This case is the right wheel's swinging arm and holds its motor and gears. Datum: the arm's pivot axis at the motor's mounting face; x forward, y up, z outward.

- Motor: 24.4 mm across, 30.8 long, towards -z; two M3 holes 17 apart.
- Chassis bearing: 28.1 mm bore, z -24.2 to -22.2.
- Gear pins, 2.5 mm, at x -15 and -31.8. Wheel shaft at x -55 in a 10 × 19 × 5 ball bearing. The largest gear has a tip radius of 19. Gears end at z 15.2, and a lid closes the case at z 15.5. The lid carries the arm's outer journal, 8 mm across, on the pivot axis.
- Tyre: radius 35 about the wheel shaft, z -20.5 to -1.5.
- A spring hooks on at (6.7, 31.3), z 13.5, and pulls rearward with 20 N.

The wheel carries 25 N and up to 0.8 N m. The arm swings 35 degrees down from a stop in the chassis, 22 mm above the wheel's axis. At 35 degrees the spring's lug meets the chassis, 24.5 mm above the pivot axis, and stops the arm. Hair, dust and splashes are normal. 200,000 a year.

Gear centres must hold under load, so I mould the case in glass-filled nylon with 2 mm walls. The barrel's wall is 2.4 to 2.8 mm, thinned to 1.3 mm at the journal. The pins, the bearing and the motor all sit in this one piece, so its mould sets every centre distance.

The motor lies in a barrel on the pivot axis. The barrel's end, 27.8 mm across, is also the arm's inner journal, so no separate pivot is needed, and the motor's weight hardly loads the spring.

The case runs outboard of the tyre. Its outline swells to a radius of 22 round the wheel shaft, which clears the largest gear and meets the chassis's stop straight above the wheel.

The spring's lug is 8 mm wide and 4 thick. At the case's edge, 20 N × 16.5 mm gives 330 N mm, or 7.7 MPa. The lug also stops the arm's drop. The blow of a wheel that snaps down isn't in this sum, and must be tested on moulded cases.

Three screw posts take the lid. Everything draws along z, so the mould needs no slides.

CAD program (CadQuery, mm):

```python
"""Right gear case."""

import math
import cadquery as cq

DRAFT = 0.5
WALL = 2
CLEAR = 3.2
SMALL_PILOT = 1.7
COVE = WALL / 2
ROOT = 0.5
wheel_stages = [(0.5, 12, 48), (0.6, 12, 44), (0.8, 12, 46)]
first_at, second_at, arm = (sum(m * (a + b) / 2 for m, a, b in wheel_stages[:k]) for k in (1, 2, 3))
case_h = 15.5
case_r = 22
barrel_r = 15.5
journal_r = 13.9
case_screws, motor_holes = [(11.5, 0), (-33, 17), (-33, -17)], 17
gear_pin_d, pin_floor = 2.5, 0.65  # each pin lies between two blind holes
lug_r = 32
lug_lean = 12
lug_w = 8


def polar(r, angle, x=0, y=0):
    return x + r * math.cos(math.radians(angle)), y + r * math.sin(math.radians(angle))


def turned(*profile):
    """The (r, z) profile revolved about z."""
    return cq.Workplane("XZ").polyline(profile).close().revolve(360, (0, 0, 0), (0, 1, 0))


def post(x, y, d, z0, z1, draft=DRAFT):
    top_r = d / 2 - abs(z1 - z0) * math.tan(math.radians(draft))
    return turned((0, z0), (d / 2, z0), (top_r, z1), (0, z1)).translate((x, y, 0))


def rod(x, y, d, z0, z1):
    return cq.Workplane("XY", origin=(x, y, z0)).circle(d / 2).extrude(z1 - z0)


def pilot(x, y, d, z0, z1):
    """A hole from z0 to z1 with a lead-in at its mouth."""
    way = math.copysign(0.3, z1 - z0)
    return turned((0, z0), (d / 2 + 0.3, z0), (d / 2, z0 + way), (d / 2, z1), (0, z1)).translate((x, y, 0))


def screw_hole(x, y, d, z0, z1):
    """The tapered core hole of a thread-forming screw."""
    way, taper = math.copysign(0.3, z1 - z0), abs(z1 - z0) * 0.01
    return turned(
        (0, z0), (d / 2 + 0.3, z0), (d / 2 + 0.04, z0 + way), (d / 2 + 0.04 - taper, z1), (0, z1)
    ).translate((x, y, 0))


def arm_pad(z0, z1, inset=0):
    """The outline round barrel and case, full size at z0, extruded to z1 and narrowing by the draft."""
    r0, r1 = barrel_r - inset, case_r - inset
    angle = math.degrees(math.acos((r1 - r0) / arm))
    return (
        cq.Workplane("XY", origin=(0, 0, z0))
        .moveTo(*polar(r0, -angle))
        .threePointArc((r0, 0), polar(r0, angle))
        .lineTo(*polar(r1, angle, -arm))
        .threePointArc((-arm - r1, 0), polar(r1, -angle, -arm))
        .close()
        .extrude(z1 - z0, taper=0.8)
    )


# case, lug and barrel
lug = polar(lug_r, 90 - lug_lean)
lug_pad = (
    cq.Workplane("XY", origin=(0, 0, case_h))
    .center(lug[0] / 2, lug[1] / 2)
    .slot2D(lug_r + lug_w, lug_w, 90 - lug_lean)
    .extrude(-4, taper=DRAFT)
)
barrel = turned(
    (0, 1), (barrel_r - 0.3, 1), (barrel_r - 0.56, -21.5),
    (journal_r, -21.5), (journal_r - 0.05, -25.5), (0, -25.5),
)
body = arm_pad(case_h, 0).union(lug_pad).union(barrel).union(post(-arm, 0, 22, 1, -0.5))

# cove round the foot of the barrel
foot_w = 2 * (barrel_r - 0.3 + COVE + 0.1)
foot = (
    cq.Workplane("XY")
    .rect(foot_w, foot_w)
    .extrude(1)
    .union(post(0, 0, 2 * barrel_r - 0.6, 1, -3, 0.66))
    .edges()
    .filter(lambda e: e.geomType() == "CIRCLE" and abs(e.Center().z) < 0.01)
    .fillet(COVE)
)
body = body.union(foot.intersect(arm_pad(case_h, -WALL)))

# hollow, barrel bore and lug hole
hollow = arm_pad(case_h + 1, WALL, WALL).faces("<Z").edges().fillet(WALL / 2)
body = body.cut(hollow).cut(post(0, 0, 25.2, -26, 0)).cut(rod(*lug, 3, 0, case_h + 1))

# bearing and gear pin bosses
body = (
    body.union(post(-arm, 0, 23, 1, 6))
    .union(post(-first_at, 0, 5.5, 1, 2.6))
    .union(post(-second_at, 0, 5.5, 1, 6.3))
    .edges()
    .filter(lambda e: e.geomType() == "CIRCLE" and abs(e.Center().z - WALL) < 0.01 and e.radius() < 12)
    .fillet(ROOT)
)

# case screw posts
for x, y in case_screws:
    body = body.union(post(x, y, 5.4, 1, case_h).intersect(arm_pad(case_h, 0, 0.2)))

# Holes for the face of a 370 motor: its boss and two M3 screws 17 apart.
for y, d in ((0, 6.6), (-motor_holes / 2, CLEAR), (motor_holes / 2, CLEAR)):
    body = body.cut(rod(0, y, d, -1, WALL + 1))

# Seat of a bonded 6800 bearing, 19 by 5, with a lead-in at top and a lip behind it.
bearing_seat = turned((0, 0), (9.9, 0), (9.58, -0.4), (9.53, -5), (8, -5), (8, -7), (0, -7))
body = body.cut(bearing_seat.translate((-arm, 0, 6)))

for x, z in ((first_at, 2.6), (second_at, 6.3)):
    body = body.cut(pilot(-x, 0, gear_pin_d - 0.02, z, pin_floor))

for x, y in case_screws:
    body = body.cut(screw_hole(x, y, SMALL_PILOT, case_h, WALL + 2))

result = body
```
